When a rut lets the front of this 66 kg robot down, the slope under its nose scrapes over stones. A replaceable plate should take the scraping instead of the plastic nose.

The slope leans 35° from the vertical. Distances run up it from a line 104 mm above the floor:
- Behind the plate is a steel ramp, 200 mm wide, with a 120 mm wide opening from 36 mm upward.
- The ramp has two M5 threads, 85 mm to each side of the middle, at 46.4 mm.
- The nose's skin, 3 mm thick, lies on the same ramp and ends at 81.8 mm.
- The front tyres' inner faces are 464 mm apart.
- Load: half the robot's weight, 324 N, at the lower edge.
- Wet and gritty; 80 a year.

I make it from 3 mm 5052-H32 sheet, the thickness of the nose's skin, so that the two lie flush and no step catches a stone. The alloy folds well and resists weather. Powder coating finishes it.

The plate is 324 mm wide and 78.8 mm up the slope, which leaves a 3 mm gap to the nose. The ramp backs the lower edge, where the load comes, but only over the middle 200 mm. The outer 62 mm on each side stand free. I fold an ear back along each side. It stiffens the outer edge, but not the section at the ramp's edge, where the flat sheet takes the bending alone: with the whole load at one corner, 324 N × sin 35° × 62 mm = 11.5 N m on 78.8 × 3² / 6 = 118 mm³, or 97 MPa, half the alloy's yield of 193 MPa. The ear also closes the end towards the wheel and leaves 70 mm to the tyre. The ears taper toward both ends.

Two 5.5 mm holes take the M5 screws, so that a worn plate can be changed from outside. Both are countersunk at 90° to 11.2 mm from the outer face, for M5 x 8 countersunk screws that lie flush; the countersink takes 2.85 mm of the 3 mm sheet. In plain holes, button heads would stand 2.75 mm proud of the face that scrapes: they would catch stones, and once their sockets were ground away the plate would no longer come off in minutes.

The model, in OpenSCAD:

```openscad
// Skid plate.

$fn = 96;
eps = 0.01;

CLEAR = 5.5;  // hole for an M5 thread
SUNK_HEAD = 2.24;  // times the thread, ISO 10642
THREAD = 5;
CHIN_LEAN = 35;
CHIN_LOW = 171;
SKID_SCREW = [85, 142];
SKID_T = 3;
SKID_HALF = 162;
SKID_LOW = 104;

length = (CHIN_LOW - SKID_LOW) / cos(CHIN_LEAN) - 3;
ear = 15;

function unit(v) = v / norm(v);

// The arc that rounds corner b of a convex, counterclockwise outline.
function corner(a, b, c, r, steps = $fn / 4) =
    let (
        u = unit(a - b),
        v = unit(c - b),
        inside = acos(u * v),
        centre = b + (u + v) * r / sin(inside),
        start = atan2(u[0], -u[1])
    )
    [for (i = [0 : steps])
        let (angle = start + (180 - inside) * i / steps)
        centre + r * [cos(angle), sin(angle)]];

// A tall section with its two upper corners rounded.
module arch(half, top, low, r) {
    hull() {
        for (side = [-1, 1])
            translate([side * (half - r), top - r])
                circle(r);
        translate([-half, low])
            square([2 * half, 1]);
    }
}

// The section of the bent sheet, with an ear down each side.
module bent() {
    difference() {
        arch(SKID_HALF, SKID_T, -60, 2 * SKID_T);
        arch(SKID_HALF - SKID_T, 0, -62, SKID_T);
    }
}

// The plate seen from the side, with y up the slope.
module side_outline() {
    top_low = [0, SKID_T + eps];
    ear_low = [0, SKID_T - ear];
    tip = [length - 22, -42];
    ear_high = [length, -ear];
    top_high = [length, SKID_T + eps];
    polygon(concat(
        [top_low],
        corner(top_low, ear_low, tip, 3),
        corner(ear_low, tip, ear_high, 5),
        corner(tip, ear_high, top_high, 3),
        [top_high]
    ));
}

// Cuts down from z = 0.
module countersunk(depth) {
    sink = (SUNK_HEAD * THREAD - CLEAR) / 2;
    translate([0, 0, -depth - eps])
        cylinder(h = depth + 2 * eps, d = CLEAR);
    translate([0, 0, -sink])
        cylinder(h = sink + eps, r1 = CLEAR / 2, r2 = SUNK_HEAD * THREAD / 2 + eps);
}

// Lies on the ramp at z = 0; y runs up the slope from its lower edge.
module skid_plate() {
    difference() {
        intersection() {
            translate([0, length + 1, 0])
                rotate([90, 0, 0])
                    linear_extrude(length + 2)
                        bent();
            rotate([90, 0, 90])
                linear_extrude(2 * SKID_HALF + 2, center = true)
                    side_outline();
        }
        // flush, since this face scrapes
        for (side = [-1, 1])
            translate([side * SKID_SCREW[0], (SKID_SCREW[1] - SKID_LOW) / cos(CHIN_LEAN), SKID_T])
                countersunk(SKID_T);
    }
}

skid_plate();
```
